Main plate of a reticle pod's door. Four keys in the pod's shell hold it by its edge. Datum: door centre, underside of the 3 mm bottom plate that closes it.
- Room: shell recess, 205 × 207 × 16 mm.
- Cassette: on top at z 16; 4 mm dowels at (±80, −5), (±80, 72); M3 screws at (±80, 10), (±80, 60), (±30, 89).
- Key noses: 16 mm wide, undercut 30° above; they reach 3 mm in, front and rear, at x ±62.5, z 4.3 to 8.9. Each carries 8.6 N, which must draw it in.
- Registration pins: 6.35 mm, up to z 10, at (±76.2, −76), (0, 80). They centre the door.
- Seal lip: lands at z 13, 6.9 mm inside the recess wall.
- Two breather filters, 60 mm discs, 52 mm open.
- Carried by hand, so light; dissipative.
- 100 a year.

Keys, seal and pins all meet at this plate, and each gets its own zone. It is milled from dissipative polycarbonate, 204 × 206 mm, which leaves 0.5 mm to the recess all round.

The keys enter four pockets, 25 mm wide, whose roofs have a ridge 0.4 mm in from the edge. Behind it the roof rises at 30°, like the noses, so a hanging door pulls each nose inward. Behind the ridge the roof is 2.1 mm thick at its thinnest; the 8.6 N on the ridge also push it outward, by the slope, with 8.6 × tan 30° = 5.0 N, 3.0 mm below the middle of that section. Together they bend it with (8.6 × 3.4 + 5.0 × 3.0) / (25 × 2.1² / 6) = 2.4 MPa.

The seal lands on a rim 3 mm below the top, polished and further in than the noses reach.

Three slots, 6.5 mm wide, point to the door's centre. Together they centre it on the pins, yet let the plastic grow.

Four hollows of 62 mm square, 9 mm deep, save about 0.16 kg. The rear two hold the filters, each under a 52 mm chamber with a 10 mm vent.

CAD program (FreeCAD, mm):

```python
"""Door."""

import math
import FreeCAD as App
import Part
from FreeCAD import Vector

POCKET_R = 10.5
DOWEL_D = 4
LATCH_X = 62.5
REG_X, REG_FRONT, REG_REAR = 76.2, 76, 80  # 150 mm SMIF port: two pins 152.4 apart and one midway
REG_PINS = [(-REG_X, -REG_FRONT), (REG_X, -REG_FRONT), (0, REG_REAR)]
REG_SLOT_W = 6.5
REG_SLOT_L = 2
REG_SLOT_DEEP = 8
DOOR_W, DOOR_D, DOOR_T, DOOR_R = 204, 206, 16, 10  # with its bottom plate
DOOR_PLATE_T = 3
RIM_H, RIM_W, RIM_R, TABLE_EDGE = 13, 8, 3, 1  # the gasket seals on the rim's flat, further in than a key can reach
CATCH_W, CATCH_H = 25, 6  # key pockets
CATCH_DEEP, CATCH_R = 8, 3
CATCH_Z = DOOR_PLATE_T + CATCH_H
HOOK, HOOK_AT, HOOK_LAND = 30, 0.4, 0.1  # a pocket's roof rises at this angle behind a ridge, so that the door's weight draws the key in
HOOK_L, HOOK_R = 16.8, 3.3  # the two vee grooves that leave the ridge
RECESS_L, RECESS_H, RECESS_DEEP = 84, 3, 3.5  # in the door's edge, between the pockets
DOOR_CELL, DOOR_RIB, DOOR_CELL_DEEP = 62, 8, 9
DOOR_CELLS = [(sx * (DOOR_CELL + DOOR_RIB) / 2, sy * (DOOR_CELL + DOOR_RIB) / 2) for sx in (-1, 1) for sy in (-1, 1)]
DOOR_SINK, DOOR_SINK_D, DOOR_DOWEL_SEAT = 5.5, 7.5, 6.5
PLENUM_D = 52
PLENUM_DEEP = 2
FILTERS, FILTER_Z = [(x, y) for x, y in DOOR_CELLS if y > 0], DOOR_PLATE_T + DOOR_CELL_DEEP
VENT_D, VENT_ASIDE = 10, 20  # near the rim, where a bulging filter can't shut it
VENTS = [(x, y + VENT_ASIDE) for x, y in FILTERS]
PLATE_SCREWS = [(0, 0)] + [(sx * 88, sy * 88) for sx in (-1, 1) for sy in (-1, 1)]
BACK_Y = 89
SIDE_FOOT_X = 80
SIDE_SCREWS = [(SIDE_FOOT_X, y) for y in (10, 60)]
BACK_FIXINGS = [(-30, BACK_Y), (30, BACK_Y)]  # screws into the cassette's back wall
DOOR_SCREWS = [(s * x, y) for s in (-1, 1) for x, y in SIDE_SCREWS] + BACK_FIXINGS
SIDE_DOWELS = [(SIDE_FOOT_X, y) for y in (-5, 72)]  # they set the distance between the cassette's side walls
DOOR_DOWELS = [(s * x, y) for s in (-1, 1) for x, y in SIDE_DOWELS]
ROD_Y = 103
CLEAR = {2.5: 2.9, 3: 3.4, 4: 4.5, 5: 5.5, 6: 6.6}
CHAMFER = 0.8
EDGE = 0.5
TAPPED = {2.5: 9, 3: 10, 4: 14, 5: 15}  # depth of a blind hole by its thread
RUN = 0.05
UP = Vector(0, 0, 1)


def rounded_block(x, y, z, width, depth, height, corner):
    """A block with round upright edges, centred on x and y, that stands on z."""
    block = Part.makeBox(width, depth, height, Vector(x - width / 2, y - depth / 2, z))
    return block.makeFillet(corner, [e for e in block.Edges if e.BoundBox.ZLength > height / 2])


def cylinders(points, diameter, z, height):
    return [Part.makeCylinder(diameter / 2, height, Vector(x, y, z)) for x, y in points]


def door_block(z, height, inset=0):
    return rounded_block(0, 0, z, DOOR_W - 2 * inset, DOOR_D - 2 * inset, height, DOOR_R - inset)


def registration_slots(width):
    """Three radial slots, which centre the door on the registration pins."""
    a, r = REG_SLOT_L / 2, width / 2
    outline = [
        Part.LineSegment(Vector(-a, -r, 0), Vector(a, -r, 0)),
        Part.Arc(Vector(a, -r, 0), Vector(a + r, 0, 0), Vector(a, r, 0)),
        Part.LineSegment(Vector(a, r, 0), Vector(-a, r, 0)),
        Part.Arc(Vector(-a, r, 0), Vector(-a - r, 0, 0), Vector(-a, -r, 0)),
    ]
    slot = Part.Face(Part.Wire([c.toShape() for c in outline])).extrude(Vector(0, 0, REG_SLOT_DEEP))
    return [
        slot.rotated(Vector(0, 0, 0), UP, math.degrees(math.atan2(y, x))).translated(Vector(x, y, DOOR_PLATE_T))
        for x, y in REG_PINS
    ]


def at_keys(width, inner, outer, corner):
    """A pocket at each of the four keys."""
    y = ROD_Y + (inner + outer) / 2
    return [
        rounded_block(sx * LATCH_X, sy * y, DOOR_PLATE_T, width, outer - inner, CATCH_H, corner)
        for sx in (-1, 1) for sy in (-1, 1)
    ]


def hook_groove():
    """A shallow vee along x with round ends, rising from z = 0."""
    rise = HOOK_R * math.tan(math.radians(HOOK))
    x = -HOOK_L / 2
    vee = Part.makePolygon([Vector(x, -HOOK_R, 0), Vector(x, HOOK_R, 0), Vector(x, 0, rise), Vector(x, -HOOK_R, 0)])
    groove = Part.Face(vee).extrude(Vector(HOOK_L, 0, 0))
    half_cone = Part.makeCone(HOOK_R, 0, rise, Vector(0, 0, 0), UP, 180)
    ends = [
        half_cone.rotated(Vector(0, 0, 0), UP, -end * 90).translated(Vector(end * HOOK_L / 2, 0, 0))
        for end in (-1, 1)
    ]
    return groove.multiFuse(ends).removeSplitter()


def door_recesses():
    return [
        rounded_block(0, sy * DOOR_D / 2, DOOR_PLATE_T, RECESS_L, 2 * RECESS_DEEP, RECESS_H, CATCH_R)
        for sy in (-1, 1)
    ]


HOOKS = [(sx * LATCH_X, sy * (DOOR_D / 2 - HOOK_AT + k * (HOOK_R + HOOK_LAND / 2))) for sy in (-1, 1) for sx in (sy, -sy) for k in (1, -1)]

groove = hook_groove()
door = door_block(DOOR_PLATE_T, RIM_H - DOOR_PLATE_T)
door = door.makeChamfer(EDGE, [e for e in door.Edges if e.CenterOfMass.z < DOOR_PLATE_T + 0.001])
door = door.makeFillet(RIM_R, [e for e in door.Edges if e.CenterOfMass.z > RIM_H - 0.001])
door = door.fuse(door_block(RIM_H, DOOR_T - RIM_H, RIM_W)).removeSplitter()
door = door.makeFillet(TABLE_EDGE, [e for e in door.Edges if e.CenterOfMass.z > DOOR_T - 0.001])
door = door.cut(at_keys(CATCH_W, -CATCH_DEEP, CATCH_DEEP, CATCH_R))
door = door.cut([groove.translated(Vector(x, y, CATCH_Z)) for x, y in HOOKS])
door = door.cut(door_recesses())
door = door.cut(registration_slots(REG_SLOT_W)).removeSplitter()
underside = min(door.Faces, key=lambda f: f.CenterOfMass.z)
slot_wires = [w for w in underside.Wires if not w.isSame(underside.OuterWire)]
door = door.makeChamfer(CHAMFER, [e for w in slot_wires for e in w.Edges])
door = door.cut([rounded_block(x, y, DOOR_PLATE_T, DOOR_CELL, DOOR_CELL, DOOR_CELL_DEEP, POCKET_R) for x, y in DOOR_CELLS])
door = door.cut(cylinders(FILTERS, PLENUM_D, FILTER_Z, PLENUM_DEEP))
door = door.cut(cylinders(VENTS, VENT_D, DOOR_PLATE_T, DOOR_T - DOOR_PLATE_T))
door = door.cut(cylinders(DOOR_SCREWS, DOOR_SINK_D, DOOR_PLATE_T, DOOR_SINK))
door = door.cut(cylinders(DOOR_SCREWS, CLEAR[3], DOOR_PLATE_T, DOOR_T - DOOR_PLATE_T))
door = door.cut(cylinders(PLATE_SCREWS, 3, DOOR_PLATE_T, TAPPED[3]))  # M3
# a slip fit, which doesn't stress the polycarbonate; the cassette shuts the dowels in
door = door.cut(cylinders(DOOR_DOWELS, DOWEL_D + RUN, DOOR_T - DOOR_DOWEL_SEAT, DOOR_DOWEL_SEAT))

result = door.removeSplitter()
Part.show(result)
```
